This piece carries a toy robot's arm and links it to a slipping clutch. Distances run outward along the shoulder axis from the robot's middle.

- Crank: 6.25 mm bore, from 23.5 to 31.5; turns freely, and is kept on by a 2.6 x 6 screw with an 8 mm flange. Its 16 mm outside runs in a torso rib at 27.6 to 29.6, which so carries the hub's inner end.
- Clutch ring: 10.85 mm bore; its flange, 34.5 to 37, has two slots 5.6 wide, starting 8.2 from the axis. It must slide 1.3 mm outward and pass 0.17 N m without jamming.
- Coil spring: 14 mm outside, 12 inside, from 37 to 47.5, pushing with 18 N.
- Torso wall: 50.2 to 51.9, split 14.25 mm bore.
- Arm shell, in two halves: wall bored 14.15 and slightly coned, 52.4 to 54.4 at the bore, with its inner face at 54.5 where it is 9.5 mm from the axis; ribs at 57.4 to 59 and 65.5 to 67.1 with 12.2 mm square openings.

A child may pull with 30 N at the wrist, 107 mm from the axis, in any direction. Dry running; 200,000 a year.

The hub turns dry in the torso's bore and lets a ring slide on it, so it is moulded in acetal.

A pull across the arm puts 30 x 107 = 3,200 N mm on the 14 mm journal. With a core hole of about 8.5 mm there, the section modulus is about 233 mm³, so the stress is 14 MPa. The shaft is bent harder. The crank's bearing, 22.4 mm further in, pushes back with 3,200 / 22.4 = 143 N. Where the shaft leaves the 22 mm flange, 18.9 mm from that bearing, this makes 2,700 N mm. The shaft is 10.8 mm there with a 4.6 mm core hole, a section modulus of 120 mm³, so the stress is 23 MPa; acetal yields at about 65 MPa. A 22 mm flange behind the torso wall takes a straight pull. A 19 mm flange inside the arm holds the shell, and a 12 mm square turns it.

The clutch torque goes through two prongs, 8.4 to 10.5 mm from the axis and outside the spring. At that radius 0.17 N m is only 9 N on each prong, so friction stays small against the 18 N spring. A key on the 10.5 mm shaft would carry nearly twice that.

The crank turns on a 6.1 mm end, 0.4 mm longer than the crank, so the screw's flange cannot clamp it. Stepped coring keeps the thick sections from sinking.

CAD program (CadQuery, mm):

```python
"""Shoulder hub."""

import math
import cadquery as cq

PIN_DRAFT = 0.6  # degrees, of the square, shaft, prongs and core holes
PILOT = 2.1
SOCKET_X = 52
HUB_D = 14
HUB_END = 23.2
CLUTCH_X = 31.5
SPRING_X = (37, 47.5)
HUB_FLANGE, HUB_THRUST = SOCKET_X + 2.7, SPRING_X[1] + 2.2  # its flanges' faces, inside the arm and inside the torso
HUB_SHAFT = 10.5
HUB_SQUARE = 12
PRONG_WIDE, PRONG_R, RING_FLANGE = 5.6, (8.4, 10.5), (23, 2.5)  # the hub's two prongs, and the clutch ring's flange that slides on them


def tan(degrees):
    return math.tan(math.radians(degrees))


def post(d, z0, z1, draft):
    """A round post, d across at z0, that narrows toward z1 by the draft."""
    high = abs(z1 - z0)
    return cq.Workplane(
        obj=cq.Solid.makeCone(d / 2, d / 2 - high * tan(draft), high, cq.Vector(0, 0, z0), cq.Vector(0, 0, z1 - z0))
    )


def prong(side):
    """A prong on one side of the shaft, that narrows toward its free end."""
    high = SPRING_X[1] - (SPRING_X[0] - RING_FLANGE[1] - 0.5)
    thick, slim = PRONG_R[1] - PRONG_R[0], 2 * high * tan(PIN_DRAFT)
    return (
        cq.Workplane("XY", origin=(0, side * sum(PRONG_R) / 2, SPRING_X[1]))
        .rect(PRONG_WIDE, thick)
        .workplane(offset=-high)
        .rect(PRONG_WIDE - slim, thick - slim)
        .loft(ruled=True)
    )


flange = HUB_FLANGE
hub = (
    cq.Workplane("XZ")
    .polyline([
        (0, SPRING_X[1]),
        (11, SPRING_X[1]),
        (10.95, HUB_THRUST),
        (HUB_D / 2, HUB_THRUST + 0.15),
        (HUB_D / 2, flange - 0.1),
        (9.5, flange),
        (9.45, flange + 2.4),
        (0, flange + 2.4),
    ])
    .close()
    .revolve(360, (0, 0, 0), (0, 1, 0))
)
square = (
    cq.Workplane("XY", origin=(0, 0, flange + 2.4))
    .placeSketch(cq.Sketch().rect(HUB_SQUARE, HUB_SQUARE).vertices().fillet(1))
    .extrude(14 - 2.4, taper=PIN_DRAFT)
)
hub = (
    hub.union(square)
    .union(post(HUB_SHAFT + 0.3, SPRING_X[1], CLUTCH_X + 0.1, PIN_DRAFT))
    .union(prong(1))
    .union(prong(-1))
    .union(post(6.1, CLUTCH_X + 0.1, HUB_END, PIN_DRAFT))
    .cut(post(8.8, flange + 14, SPRING_X[1] + 2, PIN_DRAFT))
    .cut(post(4.6, SPRING_X[1] + 2, CLUTCH_X + 2, PIN_DRAFT))
    .cut(post(PILOT, HUB_END, CLUTCH_X + 2, PIN_DRAFT))
)

result = hub
```
